- Two lamps must light two stripes all the way up the rump and back of a toy dog. This part carries the light and holds the lamps.
- Datum: x forward from the waist, y left from the middle, z up from the soles.
- A cover 1.5 mm thick lies over it. Its outer profile on the middle line passes x, z = (-54.3, 58), (-51, 73), (-44.7, 87), (-33, 97), (-17.5, 103) and (-5, 105.3), and its lower rim is at z = 61.
- The cover has two windows from its rear end to x = -4.5. They lie between 2.4 and 11.6 mm on each side of the middle at the bottom, and narrow to 2.9 and 11.1 mm at the top. They join below z = 62.4.
- The torso's ridge has 3.1 mm holes in its seam at x = -12 (ridge at z = 98.0) and x = -33 (z = 89.9).
- The lamps are 3 mm with a 3.8 mm flange. They shine upward at x = -47.6, y = ±7, with the flange against z = 68.5.
- The torso's rear wall has a window for the lamps and their sockets, from z = 62.6 to 77 and 10.1 mm to each side of the middle.
- Yearly need: 100,000.

Only two lamps feed stripes that run on for some 70 mm, so each stripe has to be a light guide. The steep tail end helps: a lamp that points straight up there shines into the stripe with no mirror.

The part is one injection moulding in tinted clear ABS, drawn upward. A plate 1.0 mm thick lies under the cover and cannot come out through the windows. On it stand the stripes, which narrow from about 8.9 mm at the bottom to 8 mm at the top, with 0.15 mm of play at each edge, and 0.3 mm proud of the cover. A low bar joins them at the tail. The underside is frosted below the stripes, so light leaks out all the way up from the lamps. The lamps' tips stand at z = 72.7, so the lowest 11 mm of each stripe and the bar get only scattered light and will be dimmer. If they look dark on the first mouldings, the lamps must be diffused ones, which also shine sideways.

Each lamp presses into a 5.4 mm socket until its flange stops it. Two feet stand on the ridge, and their 2.85 mm pegs drop into the seam holes, which fixes the part before the cover goes on.

The part in FreeCAD (millimetres):

```python
"""Rear back lens."""

import math
import FreeCAD as App
import Part
from FreeCAD import Vector

WALL = 1.5
GAP = 0.15  # between mouldings that meet
CEMENT = 0.05  # bond line
PRESS = 0.06  # by how much a pressed lamp or shaft is larger than its hole
DRAFT = math.tan(math.radians(1))
CORE_DRAFT = math.tan(math.radians(0.6))  # ribs and deep bosses
RIM_THINNING = 0.85  # sculpted walls thin toward the rim, for the core's draft
PEG_D = 3.0
LED_D = 3.0
LED_HOLDER_D = 5.4
REAR_BACK = (
    (58, ((-54.3, 0), (-53.6, 12), (-49.5, 23), (-38, 29.8), (-18, 31.7), (4, 31), (22, 21), (28, 0))),
    (73, ((-51, 0), (-50.4, 11.7), (-46.7, 22.3), (-36, 29.2), (-17.5, 31.2), (3, 30.3), (20, 20.5), (26, 0))),
    (87, ((-44.7, 0), (-44.2, 11), (-40.6, 20.5), (-31.5, 27.2), (-16, 29.7), (1.5, 28.3), (16, 19), (21, 0))),
    (97, ((-33, 0), (-32.3, 9.3), (-29, 17), (-22.5, 22.3), (-12, 24.6), (0.5, 23.3), (11, 15.5), (15, 0))),
    (103, ((-17.5, 0), (-17, 6), (-15, 11), (-11.5, 14.5), (-6, 16), (0.5, 15), (6, 10), (8.5, 0))),
    (105.3, ((-5, 0), (-4.8, 1.4), (-4.3, 2.6), (-3.4, 3.5), (-2, 4), (-0.4, 3.7), (1, 2.4), (1.6, 0))),
)
REAR_BACK_EDGE = [(-60, 61), (-49, 61), [(-47.4, 66), (-43.8, 73.4), (-36.6, 80.2), (-26, 83.9), (-13, 83.6)], (-10.6, 85), (1.2, 112), (-60, 112)]
STRIPE_IN, STRIPE_OUT = 2.4, 11.6  # edges of the light stripes at the tail end
REAR_STRIPES = (-60, -4)
STRIPE_Y, STRIPE_BAR_Z = (STRIPE_IN + STRIPE_OUT) / 2, 62.4  # a bar joins the rear stripes over the tail
LENS_RISE, LENS_T = 0.3, 1.0
BACK_LAMP = (-47.6, 68.5)  # x and z of the sockets' mouths, one under the end of each stripe
LENS_FEET, LENS_FOOT_D = (-12, -33), 4.2
CORE_SIDE = [(-48.5, 30), (-49, 62), (-46, 73), (-39.5, 85), (-28, 93.5), (-10, 98.5), (6, 99), (30, 113), (45.5, 113), (47.5, 96), (54.5, 77), (64, 64), (64, 30)]
UP = Vector(0, 0, 1)


def runs_of(outline):
    return [item if isinstance(item, list) else [item] for item in outline]


def inset(outline, by):
    """The outline moved inward, corner by corner."""
    runs = runs_of(outline)
    flat = [(Vector(p[0], p[1], 0), 0 < k < len(run) - 1) for run in runs for k, p in enumerate(run)]
    spots = [p for p, _ in flat]
    hand = math.copysign(1, sum(a.cross(b).z for a, b in zip(spots, spots[1:] + spots[:1])))
    moved = []
    for before, (p, smooth), after in zip(spots[-1:] + spots[:-1], flat, spots[1:] + spots[:1]):
        n1, n2 = (Vector(0, 0, hand).cross(d).normalize() for d in (p - before, after - p))
        if smooth:
            q = p + (n1 + n2).normalize() * by
        else:
            q = p + (n1 + n2) * (by / max(1 + n1.dot(n2), 0.3))
        moved.append((q.x, q.y))
    feed = iter(moved)
    return [[next(feed) for _ in run] for run in runs]


def slab(outline, half_width, by):
    """A side outline (x, z), inset, through y = -half_width to half_width."""
    runs = [[Vector(x, -half_width, z) for x, z in run] for run in inset(outline, by)]
    edges = []
    for run, following in zip(runs, runs[1:] + runs[:1]):
        if len(run) > 1:
            curve = Part.BSplineCurve()
            curve.interpolate(run)
            edges.append(curve.toShape())
        edges.append(Part.LineSegment(run[-1], following[0]).toShape())
    return Part.Face(Part.Wire(edges)).extrude(Vector(0, 2 * half_width, 0))


def drafted(x0, x1, y0, y1, start, end, by=0.0):
    """An oblong, inset by `by` at start, that narrows toward end."""
    wires = []
    for z, d in ((start, by), (end, by + (end - start) * CORE_DRAFT)):
        corners = [Vector(x0 + d, y0 + d, z), Vector(x1 - d, y0 + d, z), Vector(x1 - d, y1 - d, z), Vector(x0 + d, y1 - d, z)]
        wires.append(Part.makePolygon(corners + corners[:1]))
    return Part.makeLoft(wires, True, True)


def post(at, d, tip, root):
    """A boss of diameter d at tip, with draft toward root."""
    length = root - tip
    grown = d / 2 + length * (DRAFT if length < 14 else CORE_DRAFT)
    cone = Part.makeCone(d / 2, grown, length, Vector(at[0], at[1], tip))
    # keeps the cone's seam off the plane of symmetry
    return cone.rotated(Vector(at[0], at[1], 0), UP, 60)


def both_sides(rings):
    """Half plans completed by their mirror images."""
    return tuple((h, half + tuple((x, -y) for x, y in half[-2:0:-1])) for h, half in rings)


def closed_curve(points):
    curve = Part.BSplineCurve()
    curve.interpolate(Points=points, PeriodicFlag=True, Parameters=[float(k) for k in range(len(points) + 1)])
    return curve


def net(rings):
    """Points on a smooth surface through rings of (h, points), closer and more evenly spaced. Between rings it never overshoots."""
    rows = []
    for h, points in rings:
        curve = closed_curve([Vector(x, y, h) for x, y in points])
        rows.append([c for k in range(2 * len(points)) for c in tuple(curve.value(k / 2))])
    steps = [math.dist(a, b) for a, b in zip(rows, rows[1:])]
    rates = [[(v - u) / h for u, v in zip(a, b)] for a, b, h in zip(rows, rows[1:], steps)]
    inner = [[2 * p * q / (p + q) if p * q > 0 else 0 for p, q in zip(a, b)] for a, b in zip(rates, rates[1:])]
    ends = [[r * min(max((3 - s / r) / 2, 0.6), 1.5) if r else 0 for r, s in zip(rates[k], inner[k])] for k in (0, -1)]
    slopes, grid, count = [ends[0], *inner, ends[1]], [], 3 * len(rings) - 2
    for i in range(count):
        s, k = i * sum(steps) / (count - 1), 0
        while k < len(steps) - 1 and s > steps[k]:
            s, k = s - steps[k], k + 1
        t, h = s / steps[k], steps[k]
        row = [(1 + 2 * t) * (1 - t) ** 2 * a + t * (1 - t) ** 2 * h * p + t * t * (3 - 2 * t) * b + t * t * (t - 1) * h * q
            for a, b, p, q in zip(rows[k], rows[k + 1], slopes[k], slopes[k + 1])]
        grid.append([Vector(*row[j : j + 3]) for j in range(0, len(row), 3)])
    return grid


def skin(grid, depth):
    """A sculpted body from its open rim (the first ring) to its crown: the surface that far under the net (over it, if negative), run on past the rim."""
    hand = math.copysign(1, sum(a.cross(b).z for a, b in zip(grid[0], grid[0][1:] + grid[0][:1])))
    moved = []
    for i, row in enumerate(grid):
        moved.append([])
        for j, p in enumerate(row):
            along = grid[min(i + 1, len(grid) - 1)][j] - grid[max(i - 1, 0)][j]
            normal = (row[(j + 1) % len(row)] - row[j - 1]).cross(along).normalize()
            q = p - normal * (hand * depth * (RIM_THINNING if i == 0 and depth > 0 else 1))
            if i == 0:
                q = q + along * ((p.z - q.z - min(abs(depth), 0.5)) / along.z)
            elif i == len(grid) - 1:
                q = q + UP * (p.z - q.z - depth)
            moved[-1].append(q)
    return Part.makeLoft([Part.Wire([closed_curve(row).toShape()]) for row in moved], True, False, False, 8)


def lamp_holder(at, root, mouth):
    """A socket that a 3 mm lamp is pushed into, until its flange bears on the mouth."""
    x, y = at
    entry, throat, end = (LED_D + 0.4) / 2, (LED_D - PRESS + 0.03) / 2, (LED_D - PRESS - 0.06) / 2
    bore = Part.makeCylinder(entry, 0.25, Vector(x, y, mouth - 0.25)).multiFuse([
        Part.makeCone(entry, throat, 0.25, Vector(x, y, mouth)),
        Part.makeCone(throat, end, 4.25, Vector(x, y, mouth + 0.25)),
    ])
    return post(at, LED_HOLDER_D, mouth, root), bore


def light_stripes(by=0.0):
    x0, x1 = REAR_STRIPES
    return [drafted(x0, x1, y0, y1, REAR_BACK[0][0], 125, by)
        for y0, y1 in ((STRIPE_IN, STRIPE_OUT), (-STRIPE_OUT, -STRIPE_IN))]


def stripe_bar(by=0.0):
    return Part.makeBox(15, 2 * STRIPE_Y, STRIPE_BAR_Z - by - 55, Vector(-60, -STRIPE_Y, 55))


def ridge():
    return slab(CORE_SIDE, 5, -CEMENT)


def ridge_z(x):
    line = Part.makeLine(Vector(x, 0, 0), Vector(x, 0, 200))
    return max(v.Z for v in line.common(ridge()).Vertexes)


def lens_foot(x):
    """It stands on the core's ridge, with a peg in the seam."""
    top = ridge_z(x)
    foot = post((x, 0), LENS_FOOT_D, top - 3, 125).cut(ridge())
    return foot.fuse(post((x, 0), PEG_D - 0.15, top - 3, top + 3))


back = net(both_sides(REAR_BACK))
x0, x1 = REAR_STRIPES
under, (lamp_x, mouth) = WALL + CEMENT, BACK_LAMP
plate = drafted(x0 - 0.3, x1 + 0.3, -STRIPE_OUT - 1.2, STRIPE_OUT + 1.2, REAR_BACK[0][0], 125)
holders, bores = zip(*(lamp_holder((lamp_x, y), 125, mouth) for y in (STRIPE_Y, -STRIPE_Y)))
raised = stripe_bar(GAP).multiFuse(light_stripes(GAP))

lens = skin(back, under).common(plate)
lens = lens.fuse(skin(back, -LENS_RISE).common(raised))
lens = lens.cut(skin(back, under + LENS_T))
lens = lens.common(slab(REAR_BACK_EDGE, 40, 0.2))
leg_limit = skin(back, under + LENS_T / 2)
lens = lens.multiFuse([leg.common(leg_limit) for leg in (*holders, *map(lens_foot, LENS_FEET))])
for bore in bores:
    lens = lens.cut(bore)

result = lens
Part.show(result)
```
